The moving stage of a stacker's mast has two upright rails. This is the far one: it rolls up inside a fixed rail while the fork carriage rolls up inside it.

- Datum: y = 0 on the rail's back, x = 0 on its middle, z = 0 at its foot.
- Carriage rollers, 88 mm across with a 40 mm tread, run at y = 21.5 to 61.5. Each presses with 14 kN forward or back, anywhere along the rail. A sliding pad beside them reaches y = 16.5.
- Two roller axles stand on the back, with 24.8 mm pilots at (x, z) = (-3.45, 39) and (-2.55, 409).
- A cross tie lies on top at z = 1,260, with M8 screws at (x, y) = (52.5, 50), (52.5, 10) and (-44.5, 8), reaching 15 mm down.
- A lower tie ends against the rail at y = 62, from x = -57.5 to -47.5 and z = 45 to 115.
- A fixed wall stands 65.5 mm from the rail's middle, on the -x side. Two 12 mm sensors reach through it to x = -62.5 at y = 31, and read the rail's flange as it passes; with the mast down they stand at z = 205 and 751.
- Indoors, greased; 300 a year.

A roller track with a load on either side calls for a channel, and rolled mast profile comes with the flanges already formed. I saw it to 1,260 mm and drill it in a jig, with no long milling. The material is S355.

The section is 121 × 62 × 16 mm. That leaves 89 mm between the flanges, so an 88 mm roller has 1 mm of play, and the web's face at y = 16 leaves the pad 0.5 mm. It also passes the fixed wall with 5 mm to spare, and the sensors' faces with 2 mm.

Contact pressure is the tight point. At 14 kN on about 38 mm of straight tread it comes to some 555 MPa, against about 590 at which S355 first yields.

The axle holes are 25 mm, and the two differ by 0.9 mm in x as the axles do. The M8 threads are 18 mm deep in the 16 mm walls.

CAD program (CadQuery, mm):

```python
"""Far inner channel."""

import math
import cadquery as cq

MAST_X, CHANNEL_W, CHANNEL_H, CHANNEL_T = 52.5, 121, 62, 16
INNER_X = MAST_X - 3  # the inner stage stands toward the forks, and so runs 5 clear of the bulkhead
INNER_X0, INNER_X1 = INNER_X - CHANNEL_W / 2, INNER_X + CHANNEL_W / 2
OUTER_TOP = 1345
INNER_Z = 85
INNER_TOP = OUTER_TOP
STUB_PILOT = 25
ROLLER_SHIFT = 0.45  # each stands at the flange that it loads, so that mast and carriage hang plumb
MAST_ROLLERS = [(MAST_X + ROLLER_SHIFT, 124), (MAST_X - ROLLER_SHIFT, 494)]
PITCH = {3: 0.5, 4: 0.7, 5: 0.8, 6: 1, 8: 1.25, 10: 1.5, 12: 1.75, 16: 2}
CORE = {3: 2.5, 4: 3.3, 5: 4.2, 6: 5, 8: 6.8, 10: 8.5, 12: 10.2, 16: 14}


def tap(m, depth):
    """A blind thread, drilled three pitches deeper."""
    r, core = m / 2, CORE[m] / 2
    drilled = depth + 3 * PITCH[m]
    tip = drilled + core / math.tan(math.radians(59))
    return (
        cq.Workplane("XZ")
        .polyline([(0, 0), (r, 0), (r, -depth), (core, -depth), (core, -drilled), (0, -tip)])
        .close()
        .revolve(360, (0, 0, 0), (0, 1, 0))
    )


TIE_BOLTS = [(INNER_X0 + 8, CHANNEL_H - 12), (INNER_X0 + 8, 10), (INNER_X1 - 16, 8)]


def channel(length):
    """A mast channel with its back on y = 0 and its toes toward +y."""
    a, b = CHANNEL_W / 2, CHANNEL_W / 2 - CHANNEL_T
    return (
        cq.Workplane("XY")
        .polyline([
            (a, 0), (a, CHANNEL_H), (b, CHANNEL_H), (b, CHANNEL_T),
            (-b, CHANNEL_T), (-b, CHANNEL_H), (-a, CHANNEL_H), (-a, 0),
        ])
        .close()
        .extrude(length)
    )


length = INNER_TOP - INNER_Z
pilots = (
    cq.Workplane("XZ")
    .pushPoints([(INNER_X - x, z - INNER_Z) for x, z in MAST_ROLLERS])
    .circle(STUB_PILOT / 2)
    .extrude(-CHANNEL_T)
)
rail = channel(length).cut(pilots)
for x, y in TIE_BOLTS:
    rail = rail.cut(tap(8, 18).translate((INNER_X - x, y, length)))

result = rail
```
